An electrolyser test station keeps 36 L of pure make-up water in a welded tank. We need the bottom of that tank, which also holds it in place.

- The tank's walls are 2 mm stainless sheet, 280 x 300 mm outside and 442 mm high. They stand on this part and must be watertight with it for good.
- Underneath is a flat steel plate that supports the whole area. It has four M8 threads at 312 x 140 mm about the tank's middle, with the 312 along the 280 mm side.
- The flange bolts are 18 mm across and go in from above, beside the full tank.
- The water must not pick up rust or metal ions.
- Quantity: 40 a year.

A flat plate does both jobs. It is laser-cut from 3 mm 316L, which pure water doesn't rust and which welds to the stainless walls, and is passivated after welding.

The plate measures 336 x 310 mm. In front and behind it stands 5 mm beyond the walls, a ledge for an outside fillet weld. At the sides it stands out 28 mm to make room for the bolts. Their centres are 16 mm from the wall, so an 18 mm flange leaves 7 mm for the weld, and 12 mm of plate remains outside the centre.

The 36 kg of water doesn't bend it, because the plate below carries it over the whole area. So 3 mm is enough, without ribs or folds. The four holes are 9 mm, which gives the M8 bolts 1 mm of play for a tank that has moved in welding. The corners have a radius of 8 mm.

CAD program (CadQuery, mm):

```python
"""Tank floor."""

import cadquery as cq

BOTH = (-1, 1)


def corners(a, b):
    """The four corners of a rectangle a by b about its middle."""
    return [(u * a / 2, v * b / 2) for u in BOTH for v in BOTH]


PLATE = 3
CLEAR = {3: 3.4, 4: 4.5, 5: 5.5, 6: 6.6, 8: 9, 10: 11, 12: 13.5}
TANK = (280, 300, 442)
TANK_BOLTS = (312, 140)

width = TANK_BOLTS[0] + 24
height = TANK[1] + 10
t = PLATE
radius = 8

result = (
    cq.Workplane("XY")
    .rect(width, height)
    .extrude(t)
    .edges("|Z")
    .fillet(radius)
    .pushPoints(corners(*TANK_BOLTS))
    .circle(CLEAR[8] / 2)
    .cutThruAll()
)
```
